Background: in a toy-sized drive turret, a vertical shaft turns a horizontal axle through two bevel gears. You design the one on the shaft. Heights are measured up from the point where the two axes cross.

- Mate: nylon straight bevel gear, 20 teeth, module 0.7, 20°, shafts at 90°. The axle must turn at 0.8 of the shaft's speed.
- Shaft: hexagon, 4.5 mm over flats, from its end at +6.2 up to +9.2. The end has a hole for a 2.2 × 6.5 thread-forming screw with a 1.8 mm head.
- The turret's roof is at +9.4. When the machine is lifted, the turret hangs on this gear; otherwise they must not touch.
- The axle is up to 4.8 mm across below the gear.
- Torque 14 mN m, 74 at stall, at 190 rpm, greased.
- Needed: 100,000 a year.

A speed of 0.8 against 20 teeth gives 16 teeth. The mate is nylon, so this gear is moulded in acetal, and as the straight teeth narrow toward their apex, it leaves the mould's cavity back first.

At stall the teeth see 74 / 4.8 = 15.4 N at their mean radius. On 2.6 mm of face with a mean module of 0.6 that is 15.4 / (2.6 × 0.6 × 0.3) = 33 MPa, about half of what acetal stands.

A hexagon socket, 4.6 mm over flats, takes the torque over 2.7 mm of height. Below it a 1.2 mm web lies between the shaft's end and the screw's head, so the screw clamps the gear at a fixed height. The head then ends at +3.2 and clears the axle's widest part by 0.8 mm.

The flat back stands at +8.9. That leaves 0.5 mm under the roof in normal running and makes a broad face for the turret to hang on.

The model, in CadQuery:

```python
"""Driving bevel gear. Its origin is where the two axes cross; AXLE_Z, CARRIER_ROOF and SHAFT_FROM are heights above the floor."""

import math
import cadquery as cq

SMALL_CLEAR = 2.5
WHEEL_D = 24
AXLE_Z = WHEEL_D / 2
BEVEL_MODULE, DRIVER_TEETH, CROWN_TEETH = 0.7, 16, 20
CARRIER_ROOF = 21.4
PRESSURE_ANGLE = 20
BACKLASH = 0.06
SHAFT_HEX = 4.5
SHAFT_FROM = 18.2


def polar(r, degrees):
    return r * math.cos(math.radians(degrees)), r * math.sin(math.radians(degrees))


def hexagon(flats):
    """The corners of a hexagon, the first on +x."""
    return [polar(flats / 2 / math.cos(math.radians(30)), 60 * k) for k in range(6)]


def toothed(teeth, flank, root, z):
    """A gear's outline at height z. flank: three (radius, half angle) points from the foot of the involute to the tip."""
    step, foot = 360 / teeth, flank[0][1]
    outline = cq.Workplane("XY", origin=(0, 0, z)).moveTo(*polar(root, -foot))
    for k in range(teeth):
        mid = k * step
        rising, falling = ([polar(r, mid + side * a) for r, a in flank] for side in (-1, 1))
        outline = (
            outline.lineTo(*rising[0])
            .threePointArc(rising[1], rising[2])
            .lineTo(*falling[2])
            .threePointArc(falling[1], falling[0])
            .lineTo(*polar(root, mid + foot))
            .lineTo(*polar(root, mid + step - foot))
        )
    return outline.close().val()


def bevel(teeth, mate, front, back):
    """Straight bevel teeth with their apex at the origin, between two heights."""
    pitch, cone = math.atan2(teeth, mate), BEVEL_MODULE * math.hypot(teeth, mate) / 2
    tip, root = pitch + math.atan(BEVEL_MODULE / cone), pitch - math.atan(1.25 * BEVEL_MODULE / cone)
    base = math.asin(math.sin(pitch) * math.cos(math.radians(PRESSURE_ANGLE)))

    def involute(g):
        return math.acos(min(1, math.cos(g) / math.cos(base))) / math.sin(base) - math.acos(min(1, math.tan(base) / math.tan(g)))

    def half(g):
        return math.degrees(math.pi / 2 / teeth - 1.3 * BACKLASH / (BEVEL_MODULE * teeth) + involute(pitch) - involute(g))

    ends = [
        toothed(teeth, [(h * math.tan(g), half(g)) for g in (base, pitch, tip)], h * math.tan(root), h)
        for h in (front, back)
    ]
    blank = (
        cq.Workplane("XY", origin=(0, 0, front - 1))
        .circle(BEVEL_MODULE * (teeth + 2 * math.cos(pitch)) / 2)
        .extrude(back - front + 2)
    )
    return cq.Workplane(obj=cq.Solid.makeLoft(ends, True)).intersect(blank)


DRIVER_FRONT = 5

back = CARRIER_ROOF - 0.5 - AXLE_Z  # touches the roof only when the robot is lifted
socket = (
    cq.Workplane("XY", origin=(0, 0, SHAFT_FROM - AXLE_Z))
    .polyline(hexagon(SHAFT_HEX + 0.1))
    .close()
    .extrude(back - (SHAFT_FROM - AXLE_Z))
)
bore = cq.Workplane("XY", origin=(0, 0, DRIVER_FRONT)).circle(SMALL_CLEAR / 2).extrude(back - DRIVER_FRONT)

result = bevel(DRIVER_TEETH, CROWN_TEETH, DRIVER_FRONT, back).cut(socket).cut(bore)
```
